This base carries a sealing cell's working units on four leg tops, inside a 990 x 930 mm frame opening; five a year, indoors. In mm from the frame's front left corner, the opening starts at (45,45), and threaded neighbours are: legs M8 (67.5/1012.5,67.5/952.5); bearers M6 (340/900,245.5/560); turntable, 61.9 spigot at (600,330), four M6 on an 82 circle at 45/135/225/315 degrees; gearbox posts M6, 64 x 76 about (782.4,330); cover posts M6 (530/842,330); gantry M8 (312.5/600,622.5), feet M6 (312.5,554/576) and (600,669/691); feeder M6 (281/303,400/830); chute M4 (131/319,76/214); bin runners M5 (110.5/339.5,75/195); distributors M4 (373/527/553/707,150); catch M4 (106/120,816); switch M12 x 1 (480,330); spring screw M10 (150,777). Pieces fall through 182 x 110 about (225,147); cables need 30 mm grommets at (365,110), (860,110), (460,690) and (740,655). The gantry presses on the turntable with 188 N, 180 mm behind its axis.

All units take their positions from this one plate, so it is a single piece of flat 6061 tooling plate with every hole routed in one setting. It measures 988 × 928 mm, 1 mm clear of the frame all round, so it can be lowered in with the units already on it.

Pressing bends the plate between turntable and gantry with 188 × 180 = 34,000 N mm. If 300 mm of its width works, 10 mm thickness gives 34,000/5,000 = 7 MPa. The same thickness is enough for M4 to M6 threads in the plate itself. The blank weighs 0.988 × 0.928 × 0.01 × 2,700 = 25 kg, and the plate 24 kg once its openings are cut; steel would be about 70 kg.

Legs, bearers, gantry columns, chute and catch get clearance holes, because their screws pass through the plate. The other units screw into threads in it. The turntable's spigot enters a 62 mm hole.

CAD program (OpenSCAD, mm):

```openscad
// Deck. Its origin lies on its underside, at the frame's front left corner.

$fn = 96;

RIGHT = [1, 0];
BACK = [0, 1];
FRONT = -BACK;
SIDES = [-1, 1];
CORNERS = [[-1, -1], [1, -1], [1, 1], [-1, 1]];

function polar(centre, radius, degrees) = centre + radius * [cos(degrees), sin(degrees)];

CLEAR = [[3, 3.4], [4, 4.5], [5, 5.5], [6, 6.6], [8, 9]];  // ISO 273 medium
GRID = 45;
HALF = GRID / 2;
WIDTH = 1080;
DEPTH = 1020;
LEG_TOP = 995;
BEARER_Y = [245.5, 560];
TOP_SPAN = WIDTH - 2 * GRID;
TOP_SIDE_SPAN = DEPTH - 2 * GRID;
PANE_T = 8;
BRACKET_T = 3;
BRACKET_R = 4;
BIN_X = 225;
BIN_W = 200;
RUNNER_Y = 135;
RUNNER_PITCH = 120;
RUNNER_HOLE = 14;
DECK_T = 10;
DECK_GAP = 1;
DECK_TOP = LEG_TOP + DECK_T;
DECK_SCREW_X = [340, 900];
CHUTE_W = 180;
CHUTE_Y = [92, 230];
CHUTE_SCREW_Y = [76, 214];
DROP_SIZE = [CHUTE_W + 2, 110];
DROP_AT = [BIN_X, CHUTE_Y[0] + DROP_SIZE[1] / 2];
GROMMET_HOLE = 30;
GROMMETS = [
    [365, 110],  // left
    [860, 110],  // right
    [460, 690],  // feeder
    [740, 655],  // gantry
];
DIAL_AT = [600, 330];
SPINDLE_HOUSING = [[62, 60], [100, 10], [61.9, 8]];
SPINDLE_HOUSING_PCD = 82;
HOME_R = 120;
HOME_THREAD = 12;
STANDOFF_PITCH = [64, 76];
DIAL_CENTRES = 182.4;
DIAL_MOTOR_AT = DIAL_AT + [DIAL_CENTRES, 0];
COVER_X = 686;
COVER_PITCH = 312;
COLUMN_X = [312.5, DIAL_AT[0]];
GANTRY_Y = 622.5;
ANGLE_HOLES = [24, 46];
WEB_X = 150;
PLATE_X = 245;
PLATE_T = 12;
PLATE_BACK = PLATE_X + PLATE_T;
PLATE_BRACKET_Y = [400, 830];
NIP_PIVOT = [742, 1025];
NIP_YOKE_W = 149;
NIP_SPRING_Y = 35;
NIP_GUIDE = [10, 60];
NIP_FOOT = [74, 3];  // the opened yoke stands on the deck with this corner
NIP_FOOT_R = 6;
NIP_KNOB_AT = [70, 25];
NIP_OPEN = atan2(NIP_FOOT[1], NIP_FOOT[0]) + asin((NIP_PIVOT[1] - DECK_TOP - NIP_FOOT_R) / norm(NIP_FOOT));
PLUNGER_STUD = 15;
PLUNGER_OUT = 0.5;  // its pin rides on the catch until the nip is open
CATCH_SCREWS = [8, 22];
CATCH_X = WEB_X - NIP_YOKE_W / 2 + PLUNGER_STUD + PLUNGER_OUT;
CATCH_Y = polar(NIP_PIVOT, norm(NIP_KNOB_AT), atan2(NIP_KNOB_AT[1], NIP_KNOB_AT[0]) - NIP_OPEN)[0];
HUB_BOX = [170, 36, 18];
HUB_BOX_Y = 150;
HUB_BOX_X = [450, 630];  // safety distributor, field distributor

function grid(centre, pitch) =
    [for (c = CORNERS) centre + [c[0] * pitch[0], c[1] * pitch[1]] / 2];

function circle_of(centre, pcd, count, start = 45) =
    [for (k = [0 : count - 1]) polar(centre, pcd / 2, start + k * 360 / count)];

RUNNER_X = [for (side = SIDES) BIN_X + side * (BIN_W / 2 + 0.5)];
RUNNER_SCREWS = [for (i = [0, 1], end = SIDES)
    [RUNNER_X[i] + SIDES[i] * RUNNER_HOLE, RUNNER_Y + end * RUNNER_PITCH / 2]];
DECK_CORNERS = grid([WIDTH, DEPTH] / 2, [WIDTH - 3 * GRID, DEPTH - 3 * GRID]);
DECK_SCREWS = [for (x = DECK_SCREW_X, y = BEARER_Y) [x, y]];
// each foot: its place and the way it points
ANGLE_FEET = [
    [[PLATE_BACK, PLATE_BRACKET_Y[0]], RIGHT],
    [[PLATE_BACK, PLATE_BRACKET_Y[1]], RIGHT],
    [[COLUMN_X[0], GANTRY_Y] + HALF * FRONT, FRONT],
    [[COLUMN_X[1], GANTRY_Y] + HALF * BACK, BACK],
];
HUB_BOX_PITCH = HUB_BOX[0] - 16;
HUB_BOX_SCREWS = [for (x = HUB_BOX_X, side = SIDES) [x + side * HUB_BOX_PITCH / 2, HUB_BOX_Y]];
CHUTE_SCREWS = [for (side = SIDES, y = CHUTE_SCREW_Y) [BIN_X + side * (CHUTE_W + PANE_T) / 2, y]];
CATCH_FEET = [for (s = CATCH_SCREWS) [CATCH_X + BRACKET_R + BRACKET_T + s, CATCH_Y]];
HOME_AT = polar(DIAL_AT, HOME_R, 180);
COVER_SCREWS = [for (side = SIDES) [COVER_X + side * COVER_PITCH / 2, DIAL_AT[1]]];
NIP_SPRING_AT = [WEB_X, NIP_PIVOT[0] + NIP_SPRING_Y];

// each entry: diameter, places
holes = [
    [lookup(8, CLEAR), concat(DECK_CORNERS, [for (x = COLUMN_X) [x, GANTRY_Y]])],
    [lookup(6, CLEAR), DECK_SCREWS],
    [GROMMET_HOLE, GROMMETS],
    [SPINDLE_HOUSING[0][0], [DIAL_AT]],
    [6, concat(
        circle_of(DIAL_AT, SPINDLE_HOUSING_PCD, 4),
        grid(DIAL_MOTOR_AT, STANDOFF_PITCH),
        COVER_SCREWS,
        [for (foot = ANGLE_FEET, s = ANGLE_HOLES) foot[0] + s * foot[1]]
    )],
    [5, RUNNER_SCREWS],
    [4, HUB_BOX_SCREWS],
    [lookup(4, CLEAR), concat(CHUTE_SCREWS, CATCH_FEET)],
    [HOME_THREAD, [HOME_AT]],
    [NIP_GUIDE[0], [NIP_SPRING_AT]],
];

module rounded_rectangle(size, r) {
    offset(r = r)
        square([size[0] - 2 * r, size[1] - 2 * r], center = true);
}

module deck() {
    linear_extrude(height = DECK_T)
        difference() {
            translate([WIDTH / 2, DEPTH / 2])
                rounded_rectangle([TOP_SPAN - 2 * DECK_GAP, TOP_SIDE_SPAN - 2 * DECK_GAP], 5);
            translate(DROP_AT)
                rounded_rectangle(DROP_SIZE, 6);
            for (hole = holes, place = hole[1])
                translate(place)
                    circle(d = hole[0]);
        }
}

deck();
```
